A camera boom swings on an upright pin and is held in place by a sprung cross pin that rides in notches. Design the upright pin.

Heights are from the top of the upper lug.

- Upper lug: 5 mm thick, 22.4 mm hole. Lower lug: top at −40, 5 mm thick, 12.5 mm hole, with an M12 lock nut below.
- Boom bushes: 16.08 mm bore, from 3 to 60. The lower one's 24 mm collar must rest on the pin.
- Cross pin: 5 mm, passes through at 65.9 and must rise 4 mm freely.
- Above it, a spring of 13 mm inside diameter reaches to 120, held by a washer and an M12 lock nut up to 137. It pulls with up to 550 N.
- A 100 N push down on the boom's tip, 870 mm out, bends the pin with about 105 N m at the foot of the bushes, the boom's own weight included.

Outdoor-like damp with ammonia. 240 a year.

Bending at the foot of the bushes decides the steel. A 16 mm journal has a section modulus of about 400 mm³, so 105 N m makes about 260 MPa. Mild steel S235 would yield, so the pin is turned from quenched and tempered 42CrMo4 and zinc plated.

Its steps follow the neighbours. A 22 mm body runs from −40 to 3: its lower shoulder sits on the lower lug, its flank is steadied by the upper lug, and its top carries the bush's collar. The journal is 15.92 mm, which leaves room for the zinc and for the bushes to swell, and ends at 61.5, just past them. Both ends are 12 mm for the M12 nuts, down to −60 and up to 141.

A milled slot 6.2 mm wide and 10 mm high lets the cross pin rise its 4 mm. The roughly 40 mm² left beside it carries 550 N at 14 MPa.

The part in build123d (millimetres):

```python
"""Hinge pin. Turned from quenched and tempered bar."""

import math
from build123d import *

def cos(angle):
    return math.cos(math.radians(angle))


LUG_T = 5
LUG_GAP = 35
PIN_D = 12
PIN_BODY_D = 22
PIN_SHOULDER = 3
PIN_TOP = 141
PIN_BOTTOM = -60
JOURNAL_D, JOURNAL_PLAY, JOURNAL_TOP = 16, 0.08, 61.5  # the play is for the zinc and the swell of the bushes
BARREL_Z = 4
BARREL_L = 63
NOTCH_DEPTH = 4
NOTCH_FLANK = 30
DETENT_PIN_D = 5
DETENT_LIFT = 4
DETENT_Z = BARREL_Z + BARREL_L - NOTCH_DEPTH + DETENT_PIN_D / 2 / cos(NOTCH_FLANK)
CUT = Mode.SUBTRACT


def layer(axis, at):
    """The sketch plane at this place on an axis: (y, z) for "x", (x, z) for "y", (x, y) for "z", or over a given plane."""
    if isinstance(axis, Plane):
        return axis.offset(at)
    return {"x": Plane.YZ.offset(at), "y": Plane.XZ.offset(-at), "z": Plane.XY.offset(at)}[axis]


def pull(sketch, axis, start, end, mode=Mode.ADD):
    """Extrudes a sketch along an axis."""
    way = layer(axis, end).origin - layer(axis, start).origin
    extrude(layer(axis, start) * sketch, amount=way.length, dir=way.normalized(), mode=mode)


def outline(points, radius=0):
    with BuildSketch() as sketch:
        with BuildLine():
            Polyline(*points, close=True)
        make_face()
        if radius:
            fillet(sketch.vertices(), radius)
    return sketch.sketch


def slots(points, length, width, angle=0):
    with BuildSketch() as sketch:
        with Locations(*points):
            SlotOverall(length, width, rotation=angle)
    return sketch.sketch


def turn(profile, mode=Mode.ADD):
    """Revolves a half section of (radius, z) points about z."""
    revolve(Plane.XZ * outline(profile), Axis.Z, mode=mode)


PIN_SEAT = -LUG_T - LUG_GAP  # the pin's shoulder on the lower lug
PIN_SLOT = (DETENT_Z - DETENT_PIN_D / 2 - 1, DETENT_Z + DETENT_PIN_D / 2 + DETENT_LIFT, DETENT_PIN_D + 1.2)  # bottom, top, width

r, body, journal = PIN_D / 2, PIN_BODY_D / 2, (JOURNAL_D - JOURNAL_PLAY) / 2
with BuildPart() as pin:
    turn([(0, PIN_BOTTOM), (r - 1, PIN_BOTTOM), (r, PIN_BOTTOM + 1), (r, PIN_SEAT), (body - 0.5, PIN_SEAT), (body, PIN_SEAT + 0.5), (body, PIN_SHOULDER - 0.5),
          (body - 0.5, PIN_SHOULDER), (journal, PIN_SHOULDER), (journal, JOURNAL_TOP - 1), (journal - 1, JOURNAL_TOP), (r, JOURNAL_TOP),
          (r, PIN_TOP - 1), (r - 1, PIN_TOP), (0, PIN_TOP)])
    pull(slots([(0, (PIN_SLOT[0] + PIN_SLOT[1]) / 2)], PIN_SLOT[1] - PIN_SLOT[0], PIN_SLOT[2], 90), "y", -PIN_D, PIN_D, CUT)  # the detent pin passes freely

result = pin.part
```
